A drone's propeller has two blades that fold sideways on upright pivots. This part caps both pivots from above and limits the fold.

Heights are from the top of the pivot bushes, positions from the rotor's axis:
- Pivots at ±36 mm, each an M5 x 30 bolt with an 8.5 mm head, through a 12 mm bush and into the hub.
- The bolt's thread needs at least 10 mm in the hub, whose posts begin 12.8 mm down.
- Blade roots fill the space from 1 to 12 mm down. They are 32 mm wide with parallel sides, centred on the pivots; their inner ends are rounded and stay within 16 mm of the pivots.
- Screw heads on the hub lie 15.8 mm down.
- Each blade must stop 94° from straight, either way.
- At 4,500 rpm each blade pulls outward with 4.6 kN, about half of it on this part.
- Rain, pesticide, washing.
- 2,400 a year.

The two pulls are equal and opposite, so the part is a tie between the pivots. A flat bar with round ends, 24 mm wide, 96 mm long and 6 mm thick, leaves about 95 mm² beside a bolt hole: 2,300 / 95 = 24 MPa, light work for 6061. With 6 mm of plate, the 30 mm bolt reaches 11.2 mm into the hub.

The fold's stop is a solid bridge under the middle, between the blade roots. It hangs 8 mm down, overlaps the roots by 7 mm and stays clear of the screw heads. Its length follows from the stop angle: with the bridge as wide as the plate, a root's flank meets its corner at 94° when the bridge is 38.2 mm long. The same bridge stops both blades both ways.

Plate and bridge are milled from one bar, so the stop has no joint to work loose. The top edge has a 5.5 mm bevel at 30°, which leaves 13 mm of flat for the bolt heads.

CAD program (build123d, mm):

```python
"""Hub plate. The bridge under it stops the blades' fold. z = 0 lies 118.8 mm below the top of the pivot bushes."""

import math
from build123d import *

BASE = (Align.CENTER, Align.CENTER, Align.MIN)
POST_TOP = 106
PIVOT = 36
ROOT_D = 32
BUSH_BORE = 5.2
BUSH_L = 12.8
PLATE_Z, PLATE_T, PLATE_W, PLATE_BEVEL, BRIDGE_H = POST_TOP + BUSH_L, 6, 24, (5.5, 30), 8  # the bevel's width and slope
STOP = 94
BRIDGE_L = 2 * (PIVOT - (ROOT_D / 2 + PLATE_W / 2 * math.sin(math.radians(STOP - 90))) / math.cos(math.radians(STOP - 90)))

with BuildPart() as part:
    with BuildSketch(Plane.XY.offset(PLATE_Z)):
        SlotCenterToCenter(2 * PIVOT, PLATE_W, rotation=90)
        with GridLocations(0, 2 * PIVOT, 1, 2):
            Circle(BUSH_BORE / 2, mode=Mode.SUBTRACT)
    extrude(amount=PLATE_T)
    top = part.faces().sort_by(Axis.Z)[-1]
    chamfer(top.outer_wire().edges(), PLATE_BEVEL[0], angle=PLATE_BEVEL[1], reference=top)
    with Locations((0, 0, PLATE_Z - BRIDGE_H)):
        Box(PLATE_W, BRIDGE_L, BRIDGE_H, align=BASE)

result = part.part
```
